On a robot's suction tool, two 8 mm air hoses loop past the edge of a flat plate. This part holds the loop, so that its pull stays off the fittings.

- Datum: midpoint between two M5 screws, 68 mm apart along the plate's edge, on the plate's face. They already hold a filter beneath and can be shared. The edge is 14 mm outside them.
- The tool's turning axis lies 96 mm inboard and 106 mm along the plate. A hub of 100 mm radius stands on the plate round it.
- As the tool turns, a fixed gauge passes at up to 136 mm radius, from 25 mm above the plate.
- The hoses run 56 mm outside the screw line. Hold them 58 mm toward the axis, 36 mm high, rising at 65°, and 50 mm the other way, 24 mm high, falling at 55°.
- Light load, constant flexing. 1,500 a year.

The hoses hang outside the plate, and the only fixing is two screws inside its edge. One sheet with a single bend joins the two: a foot under the screw heads and an upright beside the hoses. It is 3.04 mm DC01 steel, laser cut, bent on a 3 mm inside radius, tumbled and powder coated.

The upright's inner face stands 43 mm outside the screws. Its nearest end is then about 142 mm from the turning axis, 6 mm clear of the gauge. That end is 84 mm high, so it also screens the hoses from the gauge; the far end drops to 38 mm.

The foot's corner toward the axis is cut off at a slant, because a square corner would run into the hub. At each holding point two 6 mm holes, 14 mm apart, take a cable tie. Each pair is turned to the hose's direction there, so the tie sits square round it.

CAD program (CadQuery, mm):

```python
"""Hose bracket. The origin lies level with the plate's face, 40 mm outside the brief's datum: x runs inboard, y along the edge away from the turning axis, z up from the plate."""

import math
import cadquery as cq

CLEAR = {5: 5.5}
FILTER_LENGTH, FILTER_SCREWS = 104, [(0, -34), (0, 34)]

t, radius = 3.04, 3
foot_width, screws_at = 50, 40
y0, y1 = -76, 66
top = 32
high, low = 84, 38
ties = [(-58, 36, 65), (50, 24, -55)]
tie_d, tie_holes = 6, [(0, -7), (0, 7)]

half = FILTER_LENGTH / 2 - 8
bend = radius + t


def turned(x, y, angle):
    a = math.radians(angle)
    return x * math.cos(a) - y * math.sin(a), x * math.sin(a) + y * math.cos(a)


screws = [(x + screws_at, y) for x, y in FILTER_SCREWS]
holes = []
for y, z, angle in ties:
    for p in tie_holes:
        dy, dz = turned(*p, angle)
        holes.append((y + dy, z + dz))

# The foot, seen from above
foot = (
    cq.Workplane("XY")
    .polyline([(0, y0), (foot_width - 30, y0), (foot_width, -half), (foot_width, y1), (0, y1)])
    .close()
    .pushPoints(screws)
    .circle(CLEAR[5] / 2)
    .extrude(t)
)

# The bend, turned up from the foot's outer edge
corner = (
    cq.Workplane("YZ")
    .polyline([(y0, 0), (y1, 0), (y1, t), (y0, t)])
    .close()
    .revolve(90, (0, bend, 0), (1, bend, 0))
)

# The upright, seen from behind
upright = (
    cq.Workplane("YZ", origin=(-bend, 0, 0))
    .polyline([(y0, bend), (y1, bend), (y1, low), (y0 + top, high), (y0, high)])
    .close()
    .pushPoints(holes)
    .circle(tie_d / 2)
    .extrude(t)
)

result = foot.union(corner).union(upright).clean()
```
